- The front axle of a four-wheel robot rocks ±2.5° about a lengthwise axis. This piece is the journal between axle and chassis.
- Datum: rear face of the axle's wall, on the rocking axis; distances in mm, forward positive.
- Axle side: wall 12 thick, bore 50.4, four 9 holes on a 90 circle at 45°; screws come from the front.
- Chassis side: two ball bearings 45 x 75 x 16, at −30 to −14 and −62 to −46, in a housing whose front face is at −12. They are fitted from front and rear.
- Three cables of 8, 4 and 3 diameter must pass along the axis.
- Worst load from the front wheels: 1.3 kN upwards at +88, with 850 N forwards acting 255 below the axis.
- Spray reaches it. Two are needed a year.

About the front bearing's middle, at −22, the wheels give 1.3 kN x 0.110 m + 0.85 kN x 0.255 m = 360 N·m. The bearings are only 32 mm apart, so the rear one takes 11 kN. The journal is steel C45, turned and zinc plated. Aluminium 6061-T6, which yields at some 240 MPa, would bear the stress worked out below, but its seats would wear sooner under the bearings' rings.

The cables would just pass a 12 mm bore; 30 mm leaves them room to move as the axle rocks. The 45/30 section has a modulus of 7,180 mm³, which gives 50 MPa, so the hollow costs nothing that matters.

A 53 mm collar backs the front bearing. Behind the rear one is a groove for a 45 mm circlip, so both inner rings are held without a nut.

The flange is 110 mm across and 10 mm thick, and stays 2 mm clear of the housing. It has four M8 threads, and a 50 mm spigot centres it in the axle's wall. All round seats come from two chuckings.

The part in build123d (millimetres):

```python
"""Pivot."""

import math
from functools import cache
from build123d import *

PIVOT_BEARING = (45, 75, 16)
PIVOT_BEARING_Z = (-30, -62)
PIVOT_PCD = 90
PIVOT_BORE = 30
SEAT_GRIP = 0.008
DOWN = (Align.CENTER, Align.CENTER, Align.MAX)


def circle_of(pcd, count, start=0):
    """Points on a pitch circle."""
    return [(pcd / 2 * math.cos(a), pcd / 2 * math.sin(a)) for a in (math.radians(start + k * 360 / count) for k in range(count))]


def on_level(points, z):
    return [Pos(x, y, z) for x, y in points]


def outline(points, plane=Plane.XY, radius=0):
    with BuildSketch(plane) as sketch:
        with BuildLine():
            Polyline(*points, close=True)
        make_face()
        if radius:
            fillet(sketch.vertices(), radius)
    return sketch.sketch


def half_section(*points):
    """Radius and height of a turned piece."""
    return outline(points, Plane.XZ)


def drill(places, d, depth):
    """A plain or tapped hole from each place down its z axis."""
    with Locations(*places):
        Cylinder(d / 2, depth, align=DOWN, mode=Mode.SUBTRACT)


@cache
def make_pivot():
    r, bore, (front, rear) = (PIVOT_BEARING[0] + SEAT_GRIP) / 2, PIVOT_BORE / 2, PIVOT_BEARING_Z
    shoulder, flange = front + PIVOT_BEARING[2], PIVOT_PCD / 2 + 10
    with BuildPart() as pivot:
        revolve(half_section((bore + 1, rear - 6), (r - 0.6, rear - 6), (r, rear - 5.4), (r, rear - 1.85), (r - 1.25, rear - 1.85), (r - 1.25, rear), (r, rear), (r, shoulder), (r + 4, shoulder), (r + 4, -10), (flange - 0.5, -10),
                             (flange, -9.5), (flange, -0.5), (flange - 0.5, 0), (25, 0), (25, 7), (24, 8), (bore + 1, 8), (bore, 7), (bore, rear - 5)), Axis.Z)
        drill(on_level(circle_of(PIVOT_PCD, 4, 45), 0), 8, 10)
    return pivot.part


result = make_pivot()
```
